Cleaners fill a scrubber's clean-water tank several times a shift, often in gloves. The filler needs a cap that goes on and off by hand and stays put when the machine brakes or climbs a ramp.

The neck is HDPE, 72 mm outside, with a flat top (the datum) inside an edge rounded by 7 mm. Its opening is 50 mm in diameter through a lip 5 mm thick; below the lip the neck widens to 62 mm. The pump draws up to 0.5 litres a minute while the cap is on, and the tank must not be sucked in. A few drops past the cap do no harm. Water carries detergent. We need 1,500 a year.

A push-in plug is quicker than a thread and needs none in the tank. It has to squeeze through a stiff HDPE lip, so the cap must be the soft half: TPU, injection-moulded in one piece.

The plug is 50.8 mm at the top and tapers to about 50.2 mm, so it enters with a light squeeze and grips at the end. A bead 51.4 mm in diameter sits just below the 5 mm lip and snaps under it. A 66 mm rim rests on the neck.

The plug is dished 12 mm deep with 2.5 mm walls, which keeps the moulding even. A rib across the dish is the grip. It ends level with the neck's top, so nothing stands up to be knocked, and there are about 22 mm on each side for the fingers.

A 2 mm hole in the dish lets air in as the pump draws.

The part in CadQuery (millimetres):

```python
"""Fill cap."""

import math
import cadquery as cq

DRAFT = 1
FILL_D = 72
FILL_BORE = 50


def tan(angle):
    return math.tan(math.radians(angle))


def turned(profile):
    """(radius, z) corners, revolved about z."""
    return cq.Workplane("XZ").polyline(profile).close().revolve(360, (0, 0, 0), (0, 1, 0))


def dished_plug(rim, bore, depth, wall=2.5):
    """A cap that sinks into its neck, with a rib across the dish to lift it by."""
    lean = depth * tan(1.5)
    plug = turned([(0, -depth), (bore / 2 - lean, -depth), (bore / 2, 0), (rim / 2, 0), (rim / 2, wall), (bore / 2 - wall, wall), (bore / 2 - wall - lean, wall - depth), (0, wall - depth)])
    rib = (
        cq.Workplane("XY", origin=(0, 0, wall - depth))
        .rect(bore - wall - 1, 2.2)
        .extrude(depth - wall, taper=DRAFT)
    )
    return plug.union(rib)


r = FILL_BORE / 2
cap = dished_plug(FILL_D - 6, FILL_BORE + 0.8, 12)
cap = cap.union(turned([(r - 1, -10), (r, -10), (r + 0.7, -7), (r + 0.7, -6.5), (r, -5.2), (r - 1, -5.2)]))  # this bead catches under the neck's rim
cap = cap.cut(cq.Workplane("XY", origin=(0, 10, -12)).circle(2 / 2).extrude(2.5))  # breather

result = cap
```
